- Front end of a hydropneumatic cylinder that balances a robot's arm. Datum: the barrel's front end, z = 0, forward positive.
- Barrel: bore 105, outside thread M118 × 1.5 back to z = −33, then a sealing land Ø118.94 from z = −40 to −59.
- Rod Ø49.94, sliding 330 mm. The piston's Ø66 hub comes about 4 mm past z = 0.
- Two accumulator blocks, 76 wide along the cylinder, on opposite sides: faces 64 from the axis, centred at z = 36, a 10 mm port each, four M8 at ±27 along and ±24 across.
- A bellows cuff needs a Ø100 seat from z = 81 to 100.
- Oil pressure up to about 320 bar at the end of a fast stroke; a disc limits it to 350.
- Dust and scale outside.
- 150 a year.

At 350 bar the oil tries to push the head off the barrel with π/4 × (119² − 50²) × 35 = 320 kN. About 28 mm of engaged M118 thread carries this at some 60 MPa in shear, so no tie rods are needed.

I turn the head from C45, Ø144 outside. The O-ring sits behind the thread, in a groove Ø123.8. There the wall is 10 mm and sees about 230 MPa at the disc's limit.

In front of the barrel an oil room of Ø72 clears the piston's hub and feeds both ports. The rod's bore is Ø50.4, with grooves for two guide tapes, a rod seal and a wiper, so the rod never touches steel. The nose is Ø100 for the bellows.

Two milled flats take the blocks. Where they begin, only 4.5 mm remains over the thread's relief, for 4 mm of length. I want that place watched in the pressure test.

CAD program (CadQuery, mm):

```python
"""Cylinder head. Here z also runs forward, but the barrel's front end, the brief's z = 0, lies at z = 528."""

import math
import cadquery as cq

LEAD = 1  # lead-in chamfer
PITCH = {4: 0.7, 6: 1, 8: 1.25, 10: 1.5, 12: 1.75, 16: 2, 20: 2.5}
BARREL_Z = (114, 528)
BARREL_THREADS = (108, 118)
HEAD_D, HEAD_Z, HEAD_FLAT, NOSE_D, NOSE_END = 144, (470, 606), 64, 100, 634
ROD_D = 50
PISTON_HUB = (66, 200)
BLOCK_SIZE = (76, 76, 118)
BLOCK_AT = 564
BLOCK_SCREWS = [(u, v) for u in (-27, 27) for v in (-24, 24)]


def tapped(x, thread, depth):
    """A tapped hole's shape, from x towards the z axis."""
    pitch = PITCH[thread]
    d = round(thread - pitch + 0.01, 1)
    drill_depth = math.ceil(depth + 2.5 * pitch)
    return (
        cq.Workplane("XY")
        .polyline([
            (x, 0), (x, thread / 2), (x - depth, thread / 2), (x - depth, d / 2),
            (x - drill_depth, d / 2), (x - drill_depth - 0.3 * d, 0),
        ])
        .close()
        .revolve(360, (0, 0, 0), (1, 0, 0))
    )


def plain(d, z0, z1, lead=LEAD):
    """A diameter from z0 to z1 with both ends chamfered; a negative lead opens a bore."""
    return [(d / 2 - lead, z0), (d / 2, z0 + abs(lead)), (d / 2, z1 - abs(lead)), (d / 2 - lead, z1)]


def grooved(d, floor_d, z0, z1):
    return [(d / 2, z0), (floor_d / 2, z0), (floor_d / 2, z1), (d / 2, z1)]


RELIEF = 5
BARREL_RING = (119, 3)
SEAL_LAND, GUIDE_GAP, TAPE_THICK = BARREL_RING[0], 0.4, 1.5
ROD_GROOVE = (ROD_D + 10, 608, 616)
WIPER_GROOVE = (ROD_D + 8, 625, 630)
HEAD_GROOVE = (SEAL_LAND + 4.8, 474, 478.1)
ROD_TAPES = [(ROD_D + 2 * TAPE_THICK, z, z + 10.2) for z in (577, 592)]
OIL_ROOM_R = PISTON_HUB[0] / 2 + 3
OIL_ROOM_END = BLOCK_AT + 8
ROD_BORE = ROD_D + GUIDE_GAP
BARREL_NECK = BARREL_Z[1] - 38
HEAD_FLAT_LONG = BLOCK_SIZE[0] + 4

outside = [
    *plain(HEAD_D, *HEAD_Z),
    (NOSE_D / 2, HEAD_Z[1]),
    *plain(NOSE_D, HEAD_Z[1], NOSE_END)[2:],
]
inside = [
    *plain(SEAL_LAND, *HEAD_Z, -LEAD / 2)[:2],
    *grooved(SEAL_LAND, *HEAD_GROOVE),
    (SEAL_LAND / 2, BARREL_NECK + 1),
    (BARREL_THREADS[1] / 2, BARREL_NECK + 1),
    (BARREL_THREADS[1] / 2, BARREL_Z[1] - RELIEF),
    (BARREL_THREADS[1] / 2 + 0.5, BARREL_Z[1] - RELIEF),
    (BARREL_THREADS[1] / 2 + 0.5, BARREL_Z[1]),
    (OIL_ROOM_R, BARREL_Z[1]),
    (OIL_ROOM_R, OIL_ROOM_END),
    (ROD_BORE / 2, OIL_ROOM_END),
    *[corner for groove in (*ROD_TAPES, ROD_GROOVE, WIPER_GROOVE) for corner in grooved(ROD_BORE, *groove)],
    *plain(ROD_BORE, OIL_ROOM_END, NOSE_END, -LEAD / 2)[2:],
]

result = (
    cq.Workplane("XZ")
    .polyline(outside + inside[::-1])
    .close()
    .revolve(360, (0, 0, 0), (0, 1, 0))
)

flat = cq.Workplane("XY", origin=(HEAD_FLAT, 0, BLOCK_AT)).box(
    HEAD_D - HEAD_FLAT, 2 * HEAD_D, HEAD_FLAT_LONG, centered=(False, True, True)
)
oil_port = cq.Workplane("YZ", origin=(OIL_ROOM_R - 3, 0, BLOCK_AT)).circle(10 / 2).extrude(HEAD_FLAT - OIL_ROOM_R + 3)
screw_hole = tapped(HEAD_FLAT, 8, 14)
cuts = [flat, oil_port, *[screw_hole.translate((0, v, BLOCK_AT + u)) for u, v in BLOCK_SCREWS]]

for angle in (0, 180):
    for cut in cuts:
        result = result.cut(cut.rotate((0, 0, 0), (0, 0, 1), angle))
```
